- End stop, air inlet and cushion for a rack piston that turns a table; 1 mm of rack is 5.7°.
- Datum: seat face of the cylinder's cap; depth counts into the cap.
- Cap: bore 12 mm to depth 12, 10 mm to depth 19, M8 x 1 to depth 30; 3.6 mm air port at depth 10. A 4 mm lock nut bears on its outer face. No air may reach the thread.
- Rack: piston face with a 6 mm spear, 6.5 mm long, tip 5.4 mm, a magnet in its end. The spear must stop at depth 4.2, adjustable by 1.75 mm each way, and the magnet must hold it.
- Floating cushion seal for a 6 mm spear: groove 10 x 3.7 mm. It must close on the spear about 3 mm before the end.
- Set with a hex key from outside; must not come out under pressure.
- Load: 121 N, 0.6 MPa. Clean, dry air.
- 80 a year.

The magnet needs a keeper, so the steel must be magnetic as well as stainless: 17-4PH, turned from bar that is already aged.

The head has a cup 6 mm deep, and the spear lands on its floor. The spear is 6.5 mm long, so the piston face stays 0.5 mm clear and the floor alone sets the angle. The cushion seal sits in a 10 x 3.7 mm groove just inside the mouth.

Air comes in by a 2 mm cross hole, 11 mm behind the front, and reaches the cup through two 1.5 mm ways. These lie 2.6 mm off centre, so the landed tip doesn't cover them fully.

An 11.9 mm head and a 9.9 mm neck each carry an O-ring, squeezed 20%. The rings stay on either side of the cap's port through the whole adjustment, and keep air off the thread. The head is too big for the bore behind it, so the screw can't be turned out. At 38.5 mm long it always passes through its lock nut, and its end has a 4 mm hex socket.

CAD program (FreeCAD, mm):

```python
"""Stop screw. z runs into the cap, and z = 0 stands 1.8 mm in front of the cap's seat face: depth is z - 1.8. The cup in its head opens on z = 0; the cup's floor sets the angle and is the magnet's keeper. It goes into the cap from inside, so that it can't be screwed out."""

import math

import FreeCAD as App
import Part
from FreeCAD import Vector

LEAD_IN = 0.5  # chamfer on what goes into a fit
STOP_D = 8
STOP_L = 38.5
STOP_RELIEF_W = 2.5
HEAD_BORE = 12
HEAD_L = 9
HEAD_SEAL_AT = 7
NECK_BORE = 10
NECK_END = 19
NECK_SEAL_AT = 17
STOP_PLAY = 0.1
STOP_SEAL_GROOVE = 2
STOP_SEAL_ROOM = 1.2
HEAD_D, NECK_D = HEAD_BORE - STOP_PLAY, NECK_BORE - STOP_PLAY
STOP_SEALS = [(HEAD_SEAL_AT, HEAD_BORE - 2 * STOP_SEAL_ROOM), (NECK_SEAL_AT, NECK_BORE - 2 * STOP_SEAL_ROOM)]
STOP_CHAMFER, STOP_KEY, STOP_KEY_PLAY, STOP_KEY_DEEP, STOP_KEY_DRILL = 0.7, 4, 0.05, 4.5, 6
CUP_D, CUP_DEEP, CUP_MOUTH, CUP_LIP = 7, 6, 8, 1.2  # the spear lands on the cup's floor
CUSHION_GROOVE_D = 10
CUSHION_GROOVE_W = 3.7
CUP_WAY_D, CUP_WAY_R, CROSS_D, CROSS_AT = 1.5, 2.6, 2, 11  # the ways stay open beside the spear's tip


def turned(*profile):
    """A solid of revolution about z, from (diameter, z) corners."""
    points = [Vector(d / 2, 0, z) for d, z in profile]
    face = Part.Face(Part.makePolygon(points + points[:1]))
    return face.revolve(Vector(0, 0, 0), Vector(0, 0, 1), 360)


def drilled(d, depth):
    """The room of a blind hole below z = 0, with the drill's point."""
    return turned((0, 0), (d, 0), (d, -depth), (0, -depth - 0.3 * d))


def ring(bore, outside, height):
    return turned((bore, 0), (outside, 0), (outside, height), (bore, height))


def key_socket(af, top, depth):
    r = af / 2 / math.cos(math.pi / 6)
    corners = [Vector(r * math.cos(i * math.pi / 3), r * math.sin(i * math.pi / 3), top) for i in range(6)]
    return Part.Face(Part.makePolygon(corners + corners[:1])).extrude(Vector(0, 0, -depth))


core, groove_end = STOP_D - 2 * STOP_CHAMFER, CUP_LIP + CUSHION_GROOVE_W
screw = turned((0, 0), (HEAD_D - 2 * LEAD_IN, 0), (HEAD_D, LEAD_IN), (HEAD_D, HEAD_L), (NECK_D, HEAD_L), (NECK_D, NECK_END), (core, NECK_END),
               (core, NECK_END + STOP_RELIEF_W), (STOP_D, NECK_END + STOP_RELIEF_W), (STOP_D, STOP_L - STOP_CHAMFER), (core, STOP_L), (0, STOP_L))
for at, root in STOP_SEALS:
    screw = screw.cut(ring(root, HEAD_BORE, STOP_SEAL_GROOVE).translated(Vector(0, 0, at - STOP_SEAL_GROOVE / 2)))
screw = screw.cut(turned((0, 0), (CUP_MOUTH, 0), (CUP_MOUTH, CUP_LIP), (CUSHION_GROOVE_D, CUP_LIP), (CUSHION_GROOVE_D, groove_end), (CUP_D, groove_end),
                         (CUP_D, CUP_DEEP), (0, CUP_DEEP)))
for s in (-1, 1):
    way = drilled(CUP_WAY_D, CROSS_AT - CUP_DEEP)
    way.Placement = App.Placement(Vector(s * CUP_WAY_R, 0, CUP_DEEP), App.Rotation(Vector(1, 0, 0), 180))
    screw = screw.cut(way)
screw = screw.cut(Part.makeCylinder(CROSS_D / 2, HEAD_BORE, Vector(-HEAD_BORE / 2, 0, CROSS_AT), Vector(1, 0, 0)))
screw = screw.cut(drilled(STOP_KEY, STOP_KEY_DRILL).translated(Vector(0, 0, STOP_L)))
screw = screw.cut(key_socket(STOP_KEY + STOP_KEY_PLAY, STOP_L, STOP_KEY_DEEP))

result = screw
Part.show(result)
```
